- Outer panel on a hollow handle's leg. It also clamps the leg's shell to the frame behind it.
- Datum: handle pivot, handle upright; x outward from the robot's middle, z up, mm.
- The leg's surface runs through (x, z) = (204.5, 225), (207, 197), (205, 146), (201.5, 94), (195, 56), and is rounded front to rear.
- The shell has a recess, 1 deep at its foot and 0.7 at z 197: 43.4 wide at z 223, tapering to a rounded end at z 56.
- Two 3.5 × 13 screws come from inside at z 160 and 88. The frame's outer seat is at x 187; 10.5 of thread stands beyond it. The shell has 8.1 holes there, and 0.1 of gap to the frame along its edge.
- A moulding stub stands up to 0.5 high in the recess at z 194, on a flat at x 206.2.
- Sun, pool water, knocks. 24,000 a year.

No screw should show outside, so the panel carries its own bosses. They are about 7 mm across, pass through the shell's holes and end at x 187.5, 0.5 mm short of the frame's seat. Bosses that reached the seat would meet it while the panel is still up to 0.1 mm off the recess floor and the shell another 0.1 mm off the frame, and the shell would stay loose. The short ones let the screws close both gaps and clamp the shell, with 0.3 mm to spare, and about 10 mm of thread still grips.

The blind pilot holes are 16.5 mm deep at the upper boss and 12 mm at the lower, where the leg is thinner. Both take the full 10 mm of thread.

The panel follows the leg's curve, with 0.2 mm of gap all round. At its foot it is drawn 0.9 mm deep in the recess and 1.2 mm proud, which makes it 2.1 mm thick; screwed down, it lies up to 0.1 mm lower. Higher up its faces are offset at a slant, and it thins to 1.5 mm at z 197 and to 0.9 mm over the moulding stub. A small pocket inside clears the moulding stub, so the panel does not rock on it. It leaves 0.7 mm over the stub's flat: 0.5 mm for the stub, 0.1 mm for the panel's way down and 0.1 mm of air.

ASA holds its colour in the sun. The outer face lies in the cavity and the bosses in the core, with the gate on the top edge.

CAD program (build123d, mm):

```python
"""Leg panel. Its two bosses reach through the shell, and the frame's screws draw it into its recess."""

import functools
import math
from build123d import *

WALL = 2.5
FINE = 0.6
GATE_ROOM = 0.7  # over the stub of a sprue, which stands 0.5 proud at most; the screws draw the panel 0.1 toward it
MID = dict(d=3.5, pilot=2.7, clear=3.9, boss=7.5, pocket=7.4)
HANDLE_ROWS = [
    (0, 190, 0, 216, 13, 0.7),
    (40, 190, 40, 216, 13.6, 0.7),
    (54, 189, 54, 218, 18, 0.74),
    (70, 187, 70, 225, 25, 0.77),
    (90, 185.5, 90, 235.5, 29.5, 0.83),
    (118, 184, 122, 241.5, 31.3, 0.88),
    (140, 181, 160, 242, 32, 0.88),
    (154, 175.5, 193, 238, 32.5, 0.88),
    (162, 168, 204.5, 225, 32, 0.88),
    (168, 157, 207, 197, 30, 0.88),
    (174.5, 130, 205, 146, 25.5, 0.88),
    (178, 92, 201.5, 94, 20, 0.86),
    (176, 62, 195, 56, 15.5, 0.84),
    (170.5, 40, 186.5, 32, 12.5, 0.82),
    (165, 24, 178, 18, 10.5, 0.8),
    (163.4, 11, 173, 10, 7, 0.8),
]
HANDLE_SECTIONS = 44
PANEL_TOP, PANEL_W, PANEL_R, PANEL_LOW, PANEL_LOW_R, PANEL_SUNK, PANEL_PROUD = 223, 43, 12, 62, 6, 1, 1.2
LEG_SCREW_ZS = (160, 88)
LEG_SEAT_X = 184.5


def slope(degrees):
    return math.tan(math.radians(degrees))


def side(x, y=0, z=0):
    """A place on the right side of the robot, its z pointing outward and its y up."""
    return Location(Plane((x, y, z), x_dir=(0, 1, 0), z_dir=(1, 0, 0)))


def peg(d, z0, z1, draft=FINE):
    """A post, or the pin that cores a hole: d across at z0, narrowing toward z1."""
    length = abs(z1 - z0)
    return Solid.make_cone(d / 2, d / 2 - length * slope(draft), length, Plane((0, 0, z0), z_dir=(0, 0, z1 - z0)))


def pilot(size, z0, z1):
    """The cored hole that a thread-forming screw enters at z0."""
    return peg(size["pilot"] + 0.1, z0, z1)


def oval(a, b, half, square):
    """A closed section from point a to point b and half to each side of them: square 0 is an ellipse, 0.9 a well-rounded box."""
    a, b, half = Vector(a), Vector(b), Vector(half)

    def point(degrees):
        t = math.radians(degrees)
        swell = math.sqrt(2 / (1 + math.sqrt(1 - (square * math.sin(2 * t)) ** 2)))
        return (a + b) / 2 + ((b - a) / 2 * math.cos(t) + half * math.sin(t)) * swell

    way = (point(135.5) - point(134.5)) * 15
    return Wire([Edge.make_spline([point(135 + 15 * k) for k in range(25)], [way, way], parameters=list(range(25)), scale=False)])


def eased(rows, count):
    """Rows at even steps, on curves that pass through the given ones and never overshoot them."""
    steps = [(math.dist(a[:2], b[:2]) + math.dist(a[2:4], b[2:4])) / 2 for a, b in zip(rows, rows[1:])]
    rates = [[(v - u) / h for u, v in zip(a, b)] for a, b, h in zip(rows, rows[1:], steps)]
    slopes = [rates[0], *([2 * p * q / (p + q) if p * q > 0 else 0 for p, q in zip(a, b)] for a, b in zip(rates, rates[1:])), rates[-1]]
    out = []
    for i in range(count):
        s, k = i * sum(steps) / (count - 1), 0
        while k < len(steps) - 1 and s > steps[k]:
            s, k = s - steps[k], k + 1
        t, h = s / steps[k], steps[k]
        out.append([(1 + 2 * t) * (1 - t) ** 2 * a + t * (1 - t) ** 2 * h * p + t * t * (3 - 2 * t) * b + t * t * (t - 1) * h * q for a, b, p, q in zip(rows[k], rows[k + 1], slopes[k], slopes[k + 1])])
    return out


@functools.cache
def handle_body(inset=0, short=0):
    """The right half of the handle, or what lies inset within it; it may end some sections short of the pivot."""
    sections = []
    for xi, zi, xo, zo, half, square in eased(HANDLE_ROWS, HANDLE_SECTIONS)[:HANDLE_SECTIONS - short]:
        a, b = Vector(xi, 0, zi), Vector(xo, 0, zo)
        step = (b - a).normalized() * inset
        sections.append(oval(a + step, b - step, (0, half - inset, 0), square))
    return Solid.make_loft(sections)


def panel_outline(grow=0):
    with BuildPart() as prism:
        with BuildSketch(Plane.YZ.offset(LEG_SEAT_X + 5)) as outline:
            top, low = PANEL_W / 2 + grow, PANEL_LOW_R + grow
            Polygon((low, PANEL_LOW - low), (top, PANEL_TOP + grow), (-top, PANEL_TOP + grow), (-low, PANEL_LOW - low), align=None)
            fillet(outline.vertices().group_by(Axis.Y)[-1], PANEL_R + grow)
            fillet(outline.vertices().group_by(Axis.Y)[0], low)
        extrude(amount=30)
    return prism.part


LEG_BOSS_X = LEG_SEAT_X + WALL + 0.5  # short of the frame's seat, so that the screws clamp the shell
LEG_GATE = side(206.2, 0, 194)

with BuildPart() as panel:
    add(handle_body(-PANEL_PROUD))
    add(panel_outline(), mode=Mode.INTERSECT)
    add(handle_body(PANEL_SUNK - 0.1), mode=Mode.SUBTRACT)
    add(LEG_GATE * peg(8, -2, GATE_ROOM, 10), mode=Mode.SUBTRACT)
    with BuildPart():
        for z, deep in zip(LEG_SCREW_ZS, (16.5, 12)):
            with Locations(side(0, 0, z)):
                add(peg(MID["boss"], LEG_BOSS_X + 25, LEG_BOSS_X))
                add(pilot(MID, LEG_BOSS_X, LEG_BOSS_X + deep), mode=Mode.SUBTRACT)
        add(handle_body(), mode=Mode.INTERSECT)

result = panel.part
```
